This part joins a steered front wheel's fork to its steering stem. It also meets the steering stops and carries a guide sensor.

Datum: the steering axis, heights from the floor.
- The wheel's top is at 200 mm, and the fixed bearing head starts at 215 mm. The crown turns between them.
- The stem enters from above with a 25 mm spigot and a 32 mm shoulder.
- Two fork cheeks, 6.35 mm thick and 64 mm long, hang below with their inner faces 42 mm either side.
- Two fixed 14 mm stop pins stand 75 mm from the axis, 79.7° either side of straight back, and reach down to 203.5 mm. The fork must stop at 65° each way.
- The sensor's bracket is 60 mm wide and starts 48 mm ahead. Its two 5.5 mm holes are 60 mm ahead, at ±14 mm.

Loads: 1,600 N upward, 800 N sideways at the floor, and 57 N·m against a stop. 80 a year, wet floors.

Only 15 mm lies between wheel and bearing head, so one flat plate does every job. At 9.53 mm thick with its top at 213 mm, it leaves 2 mm above and 3.5 mm below.

The side load brings 800 × 208 = 166 N·m, half to each side of the stem. With the wheel load, a 70 mm wide section sees about 100 MPa. S355 leaves good margin where the welds lie.

- **Body:** 109.4 × 70 mm, which leaves a 6.35 mm ledge outside each cheek for the weld.
- **Tail:** the 14.7° between stop and pin makes an offset of 75 × sin 14.7° = 19 mm. Less the pin's 7 mm radius, half the tail is 12 mm, so it is 24 mm wide. It reaches 85 mm back, past the contact point. A stop bends it to 32 MPa.
- **Nose:** 60 mm wide, reaching 75 mm ahead, with two M5 threads.

The outline is laser-cut, and the edges are tumbled.

CAD program (build123d, mm):

```python
"""Fork crown. Its top at z = 0; the tail meets the stop pins, the nose carries the guide sensor."""

from build123d import *

T_HEAVY = 6.35
T_CROWN = 9.53
FORK_GAP = 84
FORK_L = 70
FORK_TAIL = 85
FORK_NOSE = 75
NOSE_W = 60
TAIL_W = 24
GUIDE_TAB = [(-14, -60), (14, -60)]


def through(points, d, plane=Plane.XY, depth=None):
    """Holes square to a plane, right through or to a depth on both sides of it."""
    with Locations(*[plane.location * Pos(*p) for p in points]):
        Cylinder(d / 2, 2 * (depth or 1000), mode=Mode.SUBTRACT)


FORK_HALF = FORK_GAP / 2 + T_HEAVY

with BuildPart() as crown:
    with BuildSketch():
        RectangleRounded(2 * (FORK_HALF + T_HEAVY), FORK_L, 6)
        with Locations((0, FORK_TAIL / 2)):
            RectangleRounded(TAIL_W, FORK_TAIL, 4)
        with Locations((0, -FORK_NOSE / 2)):
            RectangleRounded(NOSE_W, FORK_NOSE, 4)
    extrude(amount=-T_CROWN)
    through([(0, 0)], 25.2)
    through(GUIDE_TAB, 5)

result = crown.part
```
